- Closes the valve chamber of a 6 bar cold-water tap, guides its spindle and stops it when fully open.
- Datum: the upper face of a copper sealing ring, 18 x 22 x 1.5, on the valve axis; heights upward.
- Head: M18x1.5 female, from -1.5 to -13.5.
- Spindle: thread M10x1.25. Below it a plunger of 11.9 with an O-ring 9 x 1.5 in a groove of 9.5 diameter. Shut, the plunger's upper shoulder is at -2.5 and the groove spans -6.5 to -8.5. It rises 2.5 to open.
- Knob: its skirt turns round the bonnet, 27.5 inside; its hub comes down to +13.
- With the hose blocked, 6 bar acts on the O-ring: 0.6 x π/4 x 12² = 68 N on the spindle.
- Tightened with a spanner; removed to change the washer.
- 600 a year.

Everything here shares one axis: a thread into the head, a bore for the O-ring and a thread for the spindle. It is turned from C360 brass hexagon bar, so the spanner flats need no cutting.

- **Hexagon:** 22 mm across flats, which covers the copper ring. Its 25.4 mm corners clear the knob's skirt by 1 mm. At 11 mm high it stays 2 mm under the hub.
- **Spindle thread:** M10x1.25 through the whole hexagon. At least 9 mm stays engaged when the tap is open, ample for 68 N.
- **Bore:** 12 mm. With the 9.5 mm groove it leaves 1.25 mm for the 1.5 mm O-ring, a squeeze of 17%. It runs 12.5 mm down, so the ring never leaves it, and a tapered mouth keeps the ring from being cut on entry.
- **Stop:** the step from bore to thread lies at the datum, where the plunger's shoulder meets it after 2.5 mm.
- **Outside:** M18x1.5 below a relief; a plain land above it centres the copper ring. At 18 mm this land is too wide to enter the head's thread. Were it as long as the ring is thick, 1.5 mm, it would leave the copper no room to be squeezed: brass would meet brass and the joint might leak. So the land is 1 mm long, which leaves 0.5 mm for the squeeze, and the relief runs from -1 to -4.5.

The model, in FreeCAD:

```python
"""Bonnet."""

import math

import FreeCAD as App
import Part
from FreeCAD import Vector

SPINDLE_D = 10


def turned(*outline):
    """A round piece from its half section of (radius, z)."""
    points = [Vector(r, 0, z) for r, z in outline]
    face = Part.Face(Part.makePolygon(points + points[:1]))
    return face.revolve(Vector(0, 0, 0), Vector(0, 0, 1), 360)


BONNET_D = 18
BONNET_AF, BONNET_HEX, COPPER, BONNET_IN, BONNET_BORE = 22, 11, 1.5, 12.5, 12
BONNET_OUTSIDE = [(BONNET_D / 2 - dr, -dz) for dr, dz in ((1, BONNET_IN), (0, BONNET_IN - 1), (0, COPPER + 3), (1.1, COPPER + 3), (1.1, COPPER - 0.5), (0, COPPER - 0.5), (0, 0))]  # the last land centres the copper ring, and stops short of the head so that the ring can be squeezed
BONNET_INSIDE = [(BONNET_BORE / 2 + 0.5, -BONNET_IN), (BONNET_BORE / 2, 1.5 - BONNET_IN), (BONNET_BORE / 2, 0)]  # with a lead-in for the O-ring

corner_radius = BONNET_AF / 2 / math.cos(math.radians(30))
corners = [Vector(corner_radius * math.cos(math.radians(60 * i)), corner_radius * math.sin(math.radians(60 * i)), 0) for i in range(6)]
bonnet = Part.Face(Part.makePolygon(corners + corners[:1])).extrude(Vector(0, 0, BONNET_HEX))
bonnet = bonnet.fuse(turned(*BONNET_OUTSIDE, *BONNET_INSIDE[::-1]))  # M18x1.5
bonnet = bonnet.cut(Part.makeCylinder(SPINDLE_D / 2, BONNET_HEX))  # M10x1.25

result = bonnet.removeSplitter()
Part.show(result)
```
